This part joins a load port's door to the guides on which it moves 50 mm back and forth. Sizes count from the part's middle with the door shut, heights from the tops of the guide blocks.
- Guide blocks: four, 27 wide and 35 long, at ±35 across and ±28.5 along. Their rails' tops lie 5 below the blocks' tops.
- Door link: 36 wide, on top, from 32 ahead to beyond the rear end. It must come back to the same place after removal.
- Nut block: 28 x 16, on top, 33 left of the middle. The drive screw's axis is 32 up.
- End stops: 6 mm pins on the centre line, 52.5 ahead and 101.5 behind.
- Cheeks: 106 apart, either side.
- Load: 60 N backwards, 443 up, and about 100 N of door and lid, 210 behind the middle.
- 200 a year.

The slide is a flat plate between four guide blocks below and the link and nut block above. I mill it from 6061, 102 x 97 x 10 mm, and anodise it. It covers the blocks with 2.5 mm to spare all round and leaves 2 mm to each cheek.

Push and weight tip it the same way: 60 N x 411 mm above the drive screw, plus 100 N x 210 mm, make about 46 N m. Over blocks 57 mm apart that is some 400 N on each. The plate carries this 25 mm sideways from the link's screws: 400 x 25 / (30 x 10² / 6) = 20 MPa.

Two dowels place the link, and four M5 screws hold it from below. One of the nut block's M4 screws lies partly over a rail, 5 mm below the plate. A cap head, 4 mm high, would leave 1 mm, so both are countersunk.

CAD program (build123d, mm):

```python
"""Door slide."""

from collections import namedtuple
from math import acos, sin, tan
from build123d import *

PLATE = 10
SLIP = 0.02  # reamed over size, where a piece comes off its dowels
CLEARANCE = {2.5: 2.9, 3: 3.4, 4: 4.5, 5: 5.5, 6: 6.6, 8: 9}
CAP_HEAD = {2.5: 4.5, 3: 5.5, 4: 7, 5: 8.5, 6: 10}
DOWEL_D = 4
DOWEL_HOLE = 12
DOWEL_SLOT_PLAY = 2


def both(v, about=0):
    return about - v, about + v


def grid(us, vs):
    return [(u, v) for u in us for v in vs]


def around(centres, pattern):
    return [(a + u, b + v) for a, b in centres for u, v in pattern]


def rect(u0, u1, v0, v1, r=0):
    return [(u0, v0, r), (u1, v0, r), (u1, v1, r), (u0, v1, r)]


Guide = namedtuple("Guide", "rail_w rail_h pitch screw bore width length height holes_across holes_along")
GUIDE = {15: Guide(15, 15, 60, 4, 5.3, 34, 57, 28, 26, 26), 12: Guide(12, 8, 25, 3, 4.5, 27, 35, 13, 20, 15)}
DOOR_RAIL_X = 35
SLIDE_L = 97
SLIDE_BLOCKS = grid(both(DOOR_RAIL_X), both(28.5))
DOOR_SCREW_X = -33
LINK_FOOT_SCREWS, LINK_FOOT_DOWELS = grid(both(10), (-22, 36)), grid([0], (-14, 28))
NUT_BLOCK_SCREW_X = 9
SLIDE_BORE = 3.2
CUT = Mode.SUBTRACT
FROM_FOOT = (Align.CENTER, Align.CENTER, Align.MIN)
WAY = {"+x": (1, 0, 0), "-x": (-1, 0, 0), "+y": (0, 1, 0), "-y": (0, -1, 0), "+z": (0, 0, 1), "-z": (0, 0, -1)}


def on_z(z, points):
    return [(u, v, z) for u, v in points]


def seat(point, way="+z", x=None):
    """A place whose z points along way."""
    z = Vector(WAY.get(way, way))
    return Plane(point, WAY.get(x, x) or ((0, 1, 0) if abs(z.X) > 0.01 else (1, 0, 0)), z).location


def seats(points, way="+z", x=None):
    return [seat(p, way, x) for p in points]


def outline(corners):
    """A face through the corners (u, v) or (u, v, radius)."""
    points, edges, ends = [Vector(*c[:2]) for c in corners], [], []
    for k, (p, corner) in enumerate(zip(points, corners)):
        radius = corner[2] if len(corner) > 2 else 0
        if not radius:
            ends.append((p, p))
            continue
        back, on = (points[k - 1] - p).normalized(), (points[(k + 1) % len(points)] - p).normalized()
        half = acos(back.dot(on)) / 2
        ends.append((p + back * (radius / tan(half)), p + on * (radius / tan(half))))
        edges.append(Edge.make_three_point_arc(ends[-1][0], p + (back + on).normalized() * (radius / sin(half) - radius), ends[-1][1]))
    edges += [Edge.make_line(a[1], b[0]) for a, b in zip(ends, ends[1:] + ends[:1]) if (a[1] - b[0]).length > 1e-6]
    return Face(Wire(edges))


def rod(d, points, way, length, mode=Mode.ADD):
    with Locations(*[Plane(p, z_dir=WAY.get(way, way)) for p in points]):
        Cylinder(d / 2, length, align=FROM_FOOT, mode=mode)


def drill(d, points, way, depth):
    rod(d, points, way, depth, CUT)


def clear(m, points, way, depth, bore=0, sunk=False):
    """Clearance holes for M screws: plain, counterbored so deep, or countersunk."""
    drill(CLEARANCE[m], points, way, depth)
    if bore:
        drill(CAP_HEAD[m] + 1, points, way, bore)
    if sunk:
        with Locations(*seats(points, way)):
            Cone(1.12 * m, m / 2, 0.62 * m, align=FROM_FOOT, mode=CUT)


def slip_holes(points, way, depth=DOWEL_HOLE):
    drill(DOWEL_D + SLIP, points, way, depth)


def slots(d, play, points, way, depth, along):
    """Holes drawn out by play, for setting."""
    for place in seats(points, way, along):
        extrude(place * outline(rect(*both((d + play) / 2), *both(d / 2), d / 2)), depth, dir=WAY[way], mode=CUT)


def hole_and_slot(points, way, depth):
    """For two dowels that are tight in the other piece. The reamed hole places this one; the slot points at it and only stops the turn, so their distance is free."""
    hole, slot = points
    slip_holes([hole], way, depth)
    slots(DOWEL_D + SLIP, DOWEL_SLOT_PLAY, [slot], way, depth, tuple(Vector(hole) - Vector(slot)))


def block_holes(size):
    return grid(both(GUIDE[size].holes_across / 2), both(GUIDE[size].holes_along / 2))


width = 102
with BuildPart() as p:
    Box(width, SLIDE_L, PLATE, align=FROM_FOOT)
    clear(3, on_z(PLATE, around(SLIDE_BLOCKS, block_holes(12))), "-z", PLATE, bore=SLIDE_BORE)
    clear(5, on_z(0, LINK_FOOT_SCREWS), "+z", PLATE)
    hole_and_slot(on_z(0, LINK_FOOT_DOWELS), "+z", PLATE)
    clear(4, on_z(0, grid(both(NUT_BLOCK_SCREW_X, DOOR_SCREW_X), [0])), "+z", PLATE, sunk=True)

result = p.part
```
